- 400 a year are needed.
- The part keeps a laser mirror in its cell without straining the glass.
- Mirror: 25.4 in diameter, standing 1.35 proud of the cell's face. The beam on its axis is up to 4 mm wide.
- Cushion: an O-ring 23 x 1 on the glass, to be squeezed to 0.8.
- Screws: three M2.5, on a 34 mm circle, come through the cell and stand 4.9 mm out of its face.
- The cell and this part must pass through a 46 mm clamp bore.
- The mirror tilts. At full tilt a fixed block comes within 5.4 mm of the cell's face, at a radius of 22 mm.

This is a flat ring that bears on the cell's face, so the depth of its recess sets the squeeze, not the torque on the screws. The recess is 1.35 + 0.8 = 2.15 mm deep and 25.5 in diameter, which also lets it slip over the glass. The 21 mm opening leaves a lip 2.25 mm wide behind the O-ring.

The three M2.5 threads go right through. At 5 mm thick the ring uses all 4.9 mm of screw, about two diameters, and none stands out. It also stays 0.4 mm clear of the fixed block at full tilt, so it must not grow thicker.

An outside diameter of 44 mm passes the clamp bore with 1 mm all round. I mill it from 6061, tumble the edges and anodise it.

CAD program (build123d, mm):

```python
"""Cell retainer."""

from build123d import *

Z = Vector(0, 0, 1)
MIRROR_T = 6.35
MIRROR_SEAT = 25.5
MIRROR_DEPTH = 5
MIRROR_PROUD = MIRROR_T - MIRROR_DEPTH
CUSHION = 0.8  # room for an O-ring 23 x 1 on the glass
CELL_PCD = 34
RETAINER_D, RETAINER_T, RETAINER_BORE = 44, 5, 21
UP, DOWN = (Align.CENTER, Align.CENTER, Align.MIN), (Align.CENTER, Align.CENTER, Align.MAX)


def facing(point, out):
    """A place whose z axis points along out."""
    return Plane(point, z_dir=out).location


def mouths(points, out):
    return Locations(*[facing(point, out) for point in points])


def drill(d, depth):
    Cylinder(d / 2, depth, align=DOWN, mode=Mode.SUBTRACT)


def mirror_ring(d, thickness):
    """A ring that fits over the glass and presses it into its seat through an O-ring."""
    with BuildPart() as ring:
        Cylinder(d / 2, thickness, align=UP)
        with mouths([(0, 0, 0)], -Z):
            drill(RETAINER_BORE, thickness)
            drill(MIRROR_SEAT, MIRROR_PROUD + CUSHION)
    return ring.part


with BuildPart() as ring:
    add(mirror_ring(RETAINER_D, RETAINER_T))
    with PolarLocations(CELL_PCD / 2, 3, 90):
        Hole(2.5 / 2)  # M2.5

result = ring.part
```
